We need the two members that join a crawler's track frames and carry its turntable. Datum: machine centre, floor at z = 0, x lengthwise, y across.

- The members lie at x = ±250. The track frames' inner faces stand at y = ±515 and reach from z = 85 to 320.
- A base plate, 620 (x) by 700 (y), lies on top at z = 290.
- The track drives' housings end at x = -325, between z = 217 and 273, and are welded to the front member there.
- Worst load: the machine leans over one side, and that track pushes up with 35 kN at y = 625. On rubble one member may take it all.
- Keep the lowest 150 mm above the floor free.

It works in slurry and rain. Everything round it is welded. Quantity: 80 a year.

The load bends the member most at the base plate's edge: 35 kN x (0.625 - 0.350) m = 9.6 kNm. A 150 x 100 x 10 hollow section lying flat has a modulus of about 128 cm³, so it sees 75 MPa even when it works alone. S355 leaves room for shocks. A closed section also resists the twist when one track climbs a stone, which an open channel would not.

Lying flat, it puts its front face at x = -325, where the drive housings end, and its underside at z = 190, clear of the floor.

At this volume a stock section needs only two square saw cuts, 1,030 mm apart, to fit between the frames. Welding closes both ends, so I drill one 10 mm hole through the middle of the underside. It lets hot air out during welding and water out afterwards.

The part in build123d (millimetres):

```python
"""Cross beam, drawn about its own middle: x runs lengthwise as in the machine, but y points up and z runs across."""

import math
from build123d import *

GAUGE = 1250
FRAME_GAP = 200
FRAME_T = 10
FRAME_W = FRAME_GAP + 2 * FRAME_T
CROSS_BEAM = (150, 100)
CROSS_BEAM_WALL = 10
CROSS_BEAM_L = GAUGE - FRAME_W


def outline(corners):
    """A face through corners (x, y) or (x, y, radius)."""
    points, arcs, ends = [Vector(c[0], c[1]) for c in corners], [], []
    for k, (corner, p) in enumerate(zip(corners, points)):
        r = corner[2] if len(corner) > 2 else 0
        back, on = (points[k - 1] - p).normalized(), (points[(k + 1) % len(points)] - p).normalized()
        half = math.radians(back.get_angle(on)) / 2
        reach = r / math.tan(half) if r else 0
        ends.append((p + back * reach, p + on * reach))
        if r:
            arcs.append(Edge.make_three_point_arc(ends[-1][0], p + (back + on).normalized() * (r / math.sin(half) - r), ends[-1][1]))
    lines = [Edge.make_line(a[1], b[0]) for a, b in zip(ends, ends[1:] + ends[:1]) if (a[1] - b[0]).length > 1e-6]
    face = Face(Wire(arcs + lines))
    return face if face.normal_at().Z > 0 else -face


def oblong(xs, ys, r=0):
    return outline([(xs[0], ys[0], r), (xs[1], ys[0], r), (xs[1], ys[1], r), (xs[0], ys[1], r)])


def span(size, middle=0):
    return middle - size / 2, middle + size / 2


def pierce(d, points, plane, depth):
    """Round holes in the part at hand, from plane down to depth."""
    with Locations(*[plane.location * Pos(x, y, -depth / 2) for x, y in points]):
        Cylinder(d / 2, depth, mode=Mode.SUBTRACT)


def box_section(w, h, wall):
    """EN 10219 hollow section."""
    return oblong(span(w), span(h), 2 * wall) - oblong(span(w - 2 * wall), span(h - 2 * wall), wall)


with BuildPart() as beam:
    extrude(box_section(*CROSS_BEAM, CROSS_BEAM_WALL), CROSS_BEAM_L / 2, both=True)
    pierce(10, [(0, 0)], Plane.XZ.offset(CROSS_BEAM[1] / 2), CROSS_BEAM_WALL)  # vent and drain

result = beam.part
```
